- Job: the body of a 1.5 kW servo motor. It holds the stator, joins both end brackets and takes heat away.
- Datum: front joint face and motor axis. The rear joint face is 98.5 mm behind. Seen from the front, x runs right and y up.
- Stator: 90.1 mm across, 56 long, front face 21.5 behind the datum; fitted hot from the rear and held by a level 3 mm pin from the right, 59 behind, 5 above the axis. Torque 14.3 N m; frame up to 100 °C.
- Spigots 5.5 long: 88 mm in front, 90 behind. They centre the bearings in the stator.
- Four M4 screws at each end, at (-29.5, 45) and every 90° from there; a 3 mm dowel at the rear, at (-18, -46).
- M8 socket heads, 13.3 mm across, pass the corners on a 115 circle.
- On top, 50 above the axis: a connector box on four M3 screws in a 39.6 square centred 72.5 behind, its peg 48.2 behind and 10 to the left, an M4 earth screw 82 behind and 17 to the right, and a 14.4 x 4 plug passing through 90.1 behind and 0.75 to the right.
- Width at most 110 mm. 20,000 a year.

Everything along the axis can share one section, so I extrude it in 6063-T6, saw it 1 mm long and face both ends square to the bores, to 98.5 mm. The outside is 100 mm square with the corners relieved to 33.5 mm, which leaves about 0.5 mm round the M8 heads. The metal between relief and bore takes the M4 threads.

Both registers and the stator's seat are bored in one chucking, so that bearings and stator share an axis. The front bore is 88 mm and the rest 90 mm; the step between them is the shoulder that the stator meets. The 0.1 mm of shrink fit loses 0.071 mm when the frame is at 100 °C and the core at 110 °C, and still grips.

The pin's hole is reamed 0.02 mm under size, so the pin stays in and seals the wall when hot. A 19 x 5 slot lets the plug through. Both sides also carry grooves along their length.

CAD program (CadQuery, mm):

```python
"""Frame.

z = 0 is the front joint face, and z points to the shaft's tip; x runs across and y up. The near side is -x, the far side +x.
Stations along the axis are counted from the motor's mounting face, 12 in front of that joint.
"""

import math
import cadquery as cq

X_FRAME = -12  # joint of flange and frame
X_BRACKET = -110.5  # joint of frame and rear bracket
X_POWER = -84.5  # power receptacle
X_STACK = -33.5  # front face of both cores
SIZE = 100  # across the flange and the frame
HALF = SIZE / 2
LEAD_IN = 0.5
DOWEL_D = 3
DOWEL_SPARE = 0.5
REAM_STOCK, REAM_SHORT = 0.2, 1  # a reamed hole is drilled so much narrower and deeper
PITCH = {2.5: 0.45, 3: 0.5, 4: 0.7}
TIE = (-29.5, 45)  # one of the four screws at each end of the frame
FRONT_SPIGOT_D = 88
RELIEF, RELIEF_BEVEL = 33.5, 4  # the corners give way to the mounting bolts: 0.5 or more all round a knurled ISO 4762 M8 head
GROOVES = [(17.5, 21, 45), (22.5, 26, 42.5), (27.5, 32, 39), (-20, -17.5, 45.5), (-26, -21.5, 43)]  # near side: from, to, root
EDGE_R = 0.5
FRAME_LONG = X_FRAME - X_BRACKET
SEAT_RELIEF = (1.5, 0.2)  # at the stator's shoulder
TIE_THREAD, TIE_DRILLED = 12.2, 13.6
BOX_SCREW = 19.8  # from the middle of the power receptacle, both ways
BOX_THREAD, BOX_DRILLED = 6.8, 7.7
EARTH_AT, EARTH_HOLE_DEEP = (-94, 17), 11  # through the wall behind the core, on a spot left bare of paint
PLUG_SLOT = (19, 5)  # the phase plug reaches the stator through it
STATOR_PIN_X = -71
STATOR_PIN_UP = 5
STATOR_PIN_FIT = 0.02  # its hole is reamed so much under size: the pin stays in and seals the wall when the frame is hot
DOWEL_AT = (-18, -46)
DOWEL_IN = 5
BOX_PEG_AT = (24.3, -10)
BOX_PEG_IN = 2.5
BOX_PEG_HOLE = 3.3
STATOR_D = 90
STACK = 56
CHEEK_HIGH = 9
BOARD_T = 1.6
X_RING = X_STACK - STACK - CHEEK_HIGH
PHASE_AT = (0.75, 32.5)
PHASE_T = 4
X_LEADS = X_RING - BOARD_T - PHASE_T / 2  # the plane of the pins


def turned(point, angle):
    """A point in the plane, turned about the origin."""
    c, s = math.cos(math.radians(angle)), math.sin(math.radians(angle))
    return (point[0] * c - point[1] * s, point[0] * s + point[1] * c)


def pinwheel(point):
    return [turned(point, 90 * k) for k in range(4)]


def slope(angle):
    return math.tan(math.radians(angle))


TIES = pinwheel(TIE)
BOX_SCREWS = pinwheel((BOX_SCREW, BOX_SCREW))


def revolved(points):
    """A half section from (radius, z), revolved about z."""
    return cq.Workplane("XZ").polyline(points).close().revolve(360, (0, 0), (0, 1))


def tapped(thread, drilled):
    """A blind hole down from z = 0: the thread at its major diameter, the tap drill below it with its point."""
    d, deep = thread
    core = (d - PITCH[d]) / 2
    return revolved([(0, 0), (d / 2, 0), (d / 2, -deep), (core, -deep), (core, -drilled), (0, -drilled - core * slope(20))]).val()


def reamed(d, deep):
    """A blind hole down from z = 0, with the rest of its drilled hole and the drill's point below it."""
    core, drilled = (d - REAM_STOCK) / 2, deep + REAM_SHORT
    return revolved([(0, 0), (d / 2, 0), (d / 2, -deep), (core, -deep), (core, -drilled), (0, -drilled - core * slope(20))]).val()


def frame_blank():
    """The frame's outside: a square with relieved corners, and grooves along both sides."""
    corner = [(HALF, RELIEF), (RELIEF + RELIEF_BEVEL, RELIEF), (RELIEF, RELIEF + RELIEF_BEVEL), (RELIEF, HALF)]
    outline = [turned(p, 90 * k) for k in range(4) for p in corner]
    blank = cq.Workplane("XY").polyline(outline).close().extrude(-FRAME_LONG)
    for low, high, root in GROOVES:
        x, y = -root - HALF / 2, (low + high) / 2
        blank = blank.cut(cq.Workplane("XY").pushPoints([(x, y), (-x, -y)]).rect(HALF, high - low).extrude(-FRAME_LONG))
    return blank.edges("|Z").fillet(EDGE_R)


def frame_top(x, y=0):
    """A place on the frame's top, in the frame's own coordinates, with z pointing out."""
    return cq.Location((y, HALF, x - X_FRAME), (-90, 0, 0))


def frame_rear(x, y):
    """A place on the frame's rear face, with z pointing out."""
    return cq.Location((x, y, -FRAME_LONG), (180, 0, 0))


def stator_pin_mouth():
    """On the frame's far side, in the frame's own coordinates, with z pointing out."""
    return cq.Location((HALF, STATOR_PIN_UP, STATOR_PIN_X - X_FRAME), (0, 90, 0))


def drilled_at(place, d, deep):
    """A plain round hole, down from a place."""
    return cq.Workplane(cq.Plane(place)).circle(d / 2).extrude(-deep)


front, bore, shoulder, (wide, relief) = FRONT_SPIGOT_D / 2, STATOR_D / 2, X_STACK - X_FRAME, SEAT_RELIEF
frame = frame_blank()
# register for the flange, and the stator's seat with its shoulder
frame = frame.cut(revolved([
    (0, 0), (front + LEAD_IN, 0), (front, -1.2), (front, shoulder), (bore + relief, shoulder), (bore + relief, shoulder - wide),
    (bore, shoulder - wide), (bore, 1.2 - FRAME_LONG), (bore + LEAD_IN, -FRAME_LONG), (0, -FRAME_LONG),
]))

tie_hole = tapped((4, TIE_THREAD), TIE_DRILLED)
for x, y in TIES:
    frame = frame.cut(tie_hole.moved(cq.Location((x, y, 0)))).cut(tie_hole.moved(frame_rear(x, y)))

box_hole = tapped((3, BOX_THREAD), BOX_DRILLED)
for x, y in BOX_SCREWS:
    frame = frame.cut(box_hole.moved(frame_top(X_POWER + x, y)))

frame = (
    frame
    .cut(drilled_at(frame_top(*EARTH_AT), 4, EARTH_HOLE_DEEP))
    .cut(drilled_at(frame_top(X_POWER + BOX_PEG_AT[0], BOX_PEG_AT[1]), BOX_PEG_HOLE, BOX_PEG_IN + DOWEL_SPARE))
    .cut(cq.Workplane(cq.Plane(frame_top(X_LEADS, PHASE_AT[0]))).slot2D(*PLUG_SLOT).extrude(-10))
    .cut(drilled_at(stator_pin_mouth(), DOWEL_D - STATOR_PIN_FIT, 10))
    .cut(reamed(DOWEL_D, DOWEL_IN + DOWEL_SPARE).moved(frame_rear(*DOWEL_AT)))
)

result = frame
```
